Where the wheel shaft leaves the robot's body, something must hold its outer bearing and keep the weather out. Measure from the side wall's outer face, inward positive.

The wall is 3 mm thick, with a 60 mm hole on the axle and six 6.6 mm holes on an 80 mm circle. The bearing is a 6204, 47 mm outside, from -1 to 13; it must be held both ways along the axle. The shaft has a 25 mm collar from -19 to -2.5 and a 26 mm shoulder from there to the bearing. A shaft seal 25 x 40 x 7 runs on the collar, and a V-ring, 6 mm long, runs against the seal's outer face. The wheel hub begins at -19. Inside, a pulley's hub begins at 27. On the wall, keep within 140 mm diameter.

Worst load from the bearing: 1.5 kN radial and 140 N axial. Rain and grit, IP54. 100 pieces a year.

Two fits matter: the bearing must sit true to the wall's hole, and the flange square to it. So I turn the part from 6061-T6 bar, with spigot, flange face and 47 mm seat cut in one chucking. At 1.5 kN the seat sees 1,500 / (47 x 14) = 2.3 MPa, so aluminium is enough. It is anodised.

The spigot is 59.95 mm. The bearing stops against a step at -1, and a circlip in a 49.5 mm groove holds it from inside.

A 54 mm nose reaches out to -12, and the seal is pressed into it from outside, flush with its end. That leaves 7 mm to the hub for the V-ring.

The flange is 100 mm across and 8 mm thick. An O-ring groove on a 92 mm circle lies outside the screws, so water that enters under the flange's edge doesn't reach their holes. These are 6.4 mm, close enough to carry bonded seals.

The model, in build123d:

```python
"""Outer housing. Carries the seal and the locating bearing; its flange bears on the side wall at z = 0."""

import math
from build123d import *

WALL_T = 3
SEALED = {4: 4.3, 6: 6.4, 8: 8.4}  # close holes, which carry the lip of a bonded seal all round
CHAMFER = 0.5
BEARING_OD = 47
BEARING_W = 14
BEARING_U = -1
HOUSING_D, HOUSING_T, HOUSING_CIRCLE, HOUSING_SCREWS = 100, 8, 80, 6
NOSE_D, NOSE_U, NOSE_BORE = 54, -12, 30
SPIGOT_D, SPIGOT_PLAY, HOUSING_BODY, HOUSING_END = 60, 0.05, 57, 19
SEAL_OD, SEAL_W, SEAL_LEAD = 40, 7, 1.5  # pressed in from outside, flush with the nose
CIRCLIP_GROOVE, CIRCLIP_SLOT = 49.5, 1.85  # DIN 472
ORING_D = 92
ORING_SLOT = 2.5
ORING_DEPTH = 1.55
UP = (Align.CENTER, Align.CENTER, Align.MIN)


def polar(r, degrees):
    return r * math.cos(math.radians(degrees)), r * math.sin(math.radians(degrees))


def outline(points, plane=Plane.XY):
    """A closed outline; a third number rounds that corner."""
    with BuildSketch(plane) as sketch:
        Polygon(*[p[:2] for p in points], align=None)
        for p in points:
            if len(p) > 2:
                fillet(sketch.vertices().sort_by_distance((p[0], p[1], 0))[0], p[2])
    return sketch.sketch


def half_section(points):
    """Radii and heights, to be revolved about z."""
    return outline(points, Plane.XZ)


def holes(points, d):
    """Through holes along z, in the part that is being built."""
    with Locations(*points):
        Cylinder(d / 2, 400, mode=Mode.SUBTRACT)


def blind(points, d, depth):
    """Holes up from the given points, in the part that is being built."""
    with Locations(*points):
        Cylinder(d / 2, depth, align=UP, mode=Mode.SUBTRACT)


HOUSING_HOLES = [polar(HOUSING_CIRCLE / 2, (k + 0.5) * 360 / HOUSING_SCREWS) for k in range(HOUSING_SCREWS)]
CIRCLIP_U = BEARING_U + BEARING_W
HOUSING_NOSE = [(NOSE_D / 2 - 1, NOSE_U), (NOSE_D / 2, NOSE_U + 1), (NOSE_D / 2, -HOUSING_T), (HOUSING_D / 2 - 1, -HOUSING_T), (HOUSING_D / 2, 1 - HOUSING_T)]
HOUSING_SPIGOT = [(HOUSING_BODY / 2 - CHAMFER, HOUSING_END), (HOUSING_BODY / 2, HOUSING_END - CHAMFER), (HOUSING_BODY / 2, WALL_T + 4), ((SPIGOT_D - SPIGOT_PLAY) / 2, WALL_T + 1),
                  ((SPIGOT_D - SPIGOT_PLAY) / 2, 0), (HOUSING_D / 2 - CHAMFER, 0), (HOUSING_D / 2, -CHAMFER)]
HOUSING_BORE = [(BEARING_OD / 2 + CHAMFER, HOUSING_END), (BEARING_OD / 2, HOUSING_END - CHAMFER), (BEARING_OD / 2, BEARING_U), (SEAL_OD / 2, BEARING_U), (SEAL_OD / 2, BEARING_U - 1),
                (NOSE_BORE / 2, BEARING_U - 1)]
SEAL_BORE = [(SEAL_OD / 2 + CHAMFER, NOSE_U), (SEAL_OD / 2, NOSE_U + SEAL_LEAD), (SEAL_OD / 2, NOSE_U + SEAL_W), (NOSE_BORE / 2, NOSE_U + SEAL_W)]

with BuildPart() as housing:
    revolve(half_section([*HOUSING_NOSE, *HOUSING_SPIGOT[::-1], *HOUSING_BORE, *SEAL_BORE[::-1]]), Axis.Z)
    blind([(0, 0, CIRCLIP_U)], CIRCLIP_GROOVE, CIRCLIP_SLOT)
    with BuildSketch():
        Circle((ORING_D + ORING_SLOT) / 2)
        Circle((ORING_D - ORING_SLOT) / 2, mode=Mode.SUBTRACT)
    extrude(amount=-ORING_DEPTH, mode=Mode.SUBTRACT)
    holes(HOUSING_HOLES, SEALED[6])

result = housing.part
```
